Design the piece that carries the last two joints of a desktop robot arm on its wrist. Measure from its underside, on the wrist's long axis. Below is a round pad 39 mm across, with a pilot 29.96 mm in diameter that stands 1.85 mm off its face, up to height 1.7 mm. Through it run a 16 mm bore and, on a 24 mm circle, six M2.5 screws that come up from below, one of them on the x axis. To one side stand the two posts of a yoke. Their feet are at height 10 mm, between a 28 mm radius and x = 29 mm, from y = 10 to 19.5 mm on each side, with M2.5 threads at x 25.7, y ±16.2. Beside them, on the axis, hangs a motor unit whose rear face, 39 mm across, is at height 11.5 mm. A jam can push sideways along x with 165 N at height 92 mm. One hundred a year, indoors.

The seat must bring the load from two off-centre posts to a round pad in less than 11.5 mm of height. I mill it from 6061 in two set-ups.

A disc 39 mm across and 11 mm high leaves 0.5 mm under the motor unit. Its 30 mm recess bottoms on the pad's pilot, and the six M2.5 threads run through the 9.3 mm above.

An arm 4.7 mm thick and 39 mm wide reaches out to x = 29. The jam bends it to about 165 × 83 / 144 = 95 MPa where it leaves the disc, and to somewhat more at the post screws' holes, still below 6061-T6's yield. The space beneath it takes the heads of the post screws and leaves them open to a key. A 1 mm rebate with a curved edge locates the posts.

Those two screws are the weak point. Prying about the outer edge, 3.3 mm away, the jam puts 165 × 82 / (2 × 3.3) = 2.05 kN on each. Countersunk screws, which a 1.5 mm key tightens to 0.6 N m, would clamp with only about 1.2 kN, so the posts would lift. I therefore fit M2.5 × 10 cap screws of class 12.9, on hardened washers 6 mm across that spare the aluminium. A 2 mm key tightens them to 1.2 N m, and they clamp with about 1.2 / (0.2 × 2.5) = 2.4 kN. That is only 17% above the jam's pull, so they need a torque driver. The wrist keeps its full 165 × 0.121 = 20 N m about its pitch axis, 29 mm below the seat.

CAD program (build123d, mm):

```python
"""Wrist seat. Sits on the round pad; its arm carries the yoke's posts."""

import math
from typing import NamedTuple
from build123d import *

PITCH = {1.6: 0.35, 2: 0.4, 2.5: 0.45, 3: 0.5}
CLEAR = {1.6: 1.8, 2: 2.2, 2.5: 2.7, 3: 3.4}
LEAD = 0.3  # lead-in on seats and spigots
DRILL_POINT = 0.3  # length of a 118 degree point, in diameters
FLANGE_R = 12
FOOT_R = 19.5
PILOT_R = 15
PILOT_H = 1.7
RECESS_H = PILOT_H
CABLE_BORE_R = 8
SEAT_H = 11
ARM_Z = 6.3
ARM_X = 29
POST_REBATE = 1
POST_R = 28
POST_SCREW = (25.7, 16.2)
UP = (0, 0, 1)
DOWN = (0, 0, -1)


class Holes(NamedTuple):
    """Equal holes. places: (mouth, way in). d is the thread's size if tapped; depth is that of the drill's full diameter."""

    places: list
    d: float
    depth: float
    through: bool = False
    thread: float = 0  # tapped length
    sink: float = 0  # 90 degree countersink, across
    recess: tuple = ()  # counterbore: across, depth
    reamed: bool = False

    @property
    def core(self):
        """The drill that starts them."""
        return self.d - PITCH[self.d] if self.thread else round(self.d - 0.2, 1) if self.reamed else self.d


def tapped(places, d, length, through=False):
    return Holes(places, d, length if through else length + 2 * PITCH[d], through, length)


def polar(r, angle):
    return r * math.cos(math.radians(angle)), r * math.sin(math.radians(angle))


def spread(count, start=0):
    return [start + 360 / count * k for k in range(count)]


def axial(points, z, way=DOWN):
    return [((x, y, z), way) for x, y in points]


def mouth(at, way):
    """The place of a hole or screw: its z points out of the work."""
    return Plane(at, z_dir=-Vector(way)).location


def outline(points, plane=Plane.XY):
    """A closed outline; a third number rounds that corner."""
    with BuildSketch(plane) as sketch:
        area = sum(a[0] * b[1] - b[0] * a[1] for a, b in zip(points, points[1:] + points[:1]))
        Polygon(*[p[:2] for p in (points if area > 0 else points[::-1])], align=None)
        for x, y, *r in points:
            if r:
                fillet(sketch.vertices().sort_by_distance((x, y, 0))[0], r[0])
    return sketch.sketch


def turn(profile):
    """Revolves a half section (r, z) about z."""
    revolve(outline(profile, Plane.XZ), Axis.Z)


def drill(*rows):
    for h in rows:
        r = (h.d if h.through else h.core) / 2
        side = [(h.d / 2, 0.3)]
        if h.sink:
            side = [(h.sink / 2, 0.3), (h.sink / 2, 0), (h.d / 2, (h.d - h.sink) / 2)]
        if h.recess:
            side = [(h.recess[0] / 2, 0.3), (h.recess[0] / 2, -h.recess[1]), (h.d / 2, -h.recess[1])]
        if r < h.d / 2:
            side += [(h.d / 2, -(sized := h.thread or h.depth - 0.5)), (r, -sized)]
        with BuildPart(mode=Mode.PRIVATE) as cutter:
            turn([(0, 0.3), *side, (r, -h.depth), (0, -h.depth - (0 if h.through else 2 * r * DRILL_POINT))])
        with Locations(*[mouth(*p) for p in h.places]):
            add(cutter.part, mode=Mode.SUBTRACT)


SEAT_SCREWS = [polar(FLANGE_R, a) for a in spread(6)]  # from the pad into this seat


def recess(z, way):
    """The bore that takes the pad's pilot, from a face at z."""
    return [(PILOT_R + LEAD, z), (PILOT_R, z + way * LEAD), (PILOT_R, z + way * RECESS_H)]


POST_SCREWS = [(POST_SCREW[0], s * POST_SCREW[1]) for s in (1, -1)]
POST_Z, SEAT_EDGE = SEAT_H - POST_REBATE, 0.5
SEAT_THREADS = tapped(axial(SEAT_SCREWS, SEAT_H), 2.5, SEAT_H - RECESS_H, True)
SEAT_POST_HOLES = Holes(axial(POST_SCREWS, ARM_Z, UP), CLEAR[2.5], POST_Z - ARM_Z, True)  # for cap screws, class 12.9 at 1.2 N m, on washers under the arm

with BuildPart() as part:
    turn([(CABLE_BORE_R, RECESS_H), *recess(0, 1)[::-1], (FOOT_R - SEAT_EDGE, 0), (FOOT_R, SEAT_EDGE), (FOOT_R, SEAT_H), (CABLE_BORE_R, SEAT_H)])
    with BuildSketch(Plane.XY.offset(ARM_Z)):
        Rectangle(ARM_X, 2 * FOOT_R, align=(Align.MIN, Align.CENTER))
        Circle(CABLE_BORE_R, mode=Mode.SUBTRACT)
    extrude(amount=SEAT_H - ARM_Z)
    with BuildSketch(Plane.XY.offset(POST_Z)):
        Rectangle(ARM_X, 2 * FOOT_R, align=(Align.MIN, Align.CENTER))
        Circle(POST_R - 0.05, mode=Mode.SUBTRACT)
    extrude(amount=POST_REBATE, mode=Mode.SUBTRACT)
    drill(SEAT_THREADS, SEAT_POST_HOLES)

result = part.part
```
